In a small air gripper this bolt clamps the piston to the cam's shaft, and it must not let air leak through the joint. Take the face under its head as datum.
- Piston: 3.25 mm thick under the head, with a 3.2 mm hole; the head sits in a bore of 6.1 mm, 3.3 mm deep.
- Shaft: M3 thread, 6 mm deep, starting 3.25 mm from the datum.
- Behind the head: a fixed cap, 4.5 mm from the datum at the nearest.
- Seal: O-ring 4.5 × 1.
- Load: 121 N pull, reversing twice a second; air at 0.7 MPa.
- Fitters undo it with a hand tool from the head's end.
- 3,000 a year.

A standard M3 screw has no place for the O-ring, so the bolt is turned from 303 stainless, which cuts cleanly and does not rust in damp air.

The head is 6.0 mm across and 4 mm high, leaving 0.5 mm to the cap. Its groove has a 4.5 mm floor and is 1.3 mm wide, starting 0.7 mm above the bearing face. In the 6.1 mm bore the cord is squeezed from 1 to 0.8 mm.

The shank is 8 mm long and so enters the shaft by 4.75 mm, short of the thread's end. Tightened to 0.4 N·m it clamps with roughly 0.4 / (0.2 × 0.003) = 670 N, over five times the reversing pull, so the joint stays closed.

A 2.5 mm hexagon socket is broached 2 mm deep. It ends level with the top of the O-ring groove, so only the drilled core, 2.5 mm across, reaches into the narrower neck.

The part in FreeCAD (millimetres):

```python
"""Piston bolt. M3, with an O-ring groove round its head; z = 0 is the face that bears"""

from math import cos, pi, radians, sin, tan

import FreeCAD as App
import Part
from FreeCAD import Vector

LEAD_IN = 0.3
EDGE = 0.2
M3 = 3
DRILL_POINT = 118
HEAD_BORE_D = 6.1
CORD_GROOVE_W = 1.3
BOLT_L, BOLT_HEAD_D, BOLT_HEAD_H, BOLT_RING_D, BOLT_RING_Z = 8, HEAD_BORE_D - 0.1, 4, 4.5, 0.7
SOCKET_AF, SOCKET_DEPTH, SOCKET_DRILL = 2.5, 2, 2.3


def turned(*points):
    """The solid that a closed profile of (radius, z) points sweeps round the z axis."""
    profile = [Vector(x, 0, z) for x, z in points]
    face = Part.Face(Part.makePolygon(profile + profile[:1]))
    return face.revolve(Vector(0, 0, 0), Vector(0, 0, 1), 360)


def blind_hole(d, depth):
    """What a drill takes away under z = 0."""
    point = d / 2 / tan(radians(DRILL_POINT / 2))
    return turned((0, 0), (d / 2, 0), (d / 2, -depth), (0, -depth - point))


r, c, ring_end = BOLT_HEAD_D / 2, LEAD_IN, BOLT_RING_Z + CORD_GROOVE_W
bolt = turned((0, -BOLT_L), (M3 / 2 - c, -BOLT_L), (M3 / 2, c - BOLT_L), (M3 / 2, 0), (r - EDGE, 0), (r, EDGE),
              (r, BOLT_RING_Z), (BOLT_RING_D / 2, BOLT_RING_Z), (BOLT_RING_D / 2, ring_end), (r, ring_end),
              (r, BOLT_HEAD_H - c), (r - c, BOLT_HEAD_H), (0, BOLT_HEAD_H))
bolt = bolt.cut(blind_hole(SOCKET_AF, SOCKET_DRILL).translated(Vector(0, 0, BOLT_HEAD_H))).removeSplitter()

corner_r = SOCKET_AF / 2 / cos(pi / 6)
corners = [Vector(corner_r * cos(i * pi / 3), corner_r * sin(i * pi / 3), BOLT_HEAD_H) for i in range(6)]
socket = Part.Face(Part.makePolygon(corners + corners[:1])).extrude(Vector(0, 0, -SOCKET_DEPTH))
bolt = bolt.cut(socket).removeSplitter()

result = bolt
Part.show(result)
```
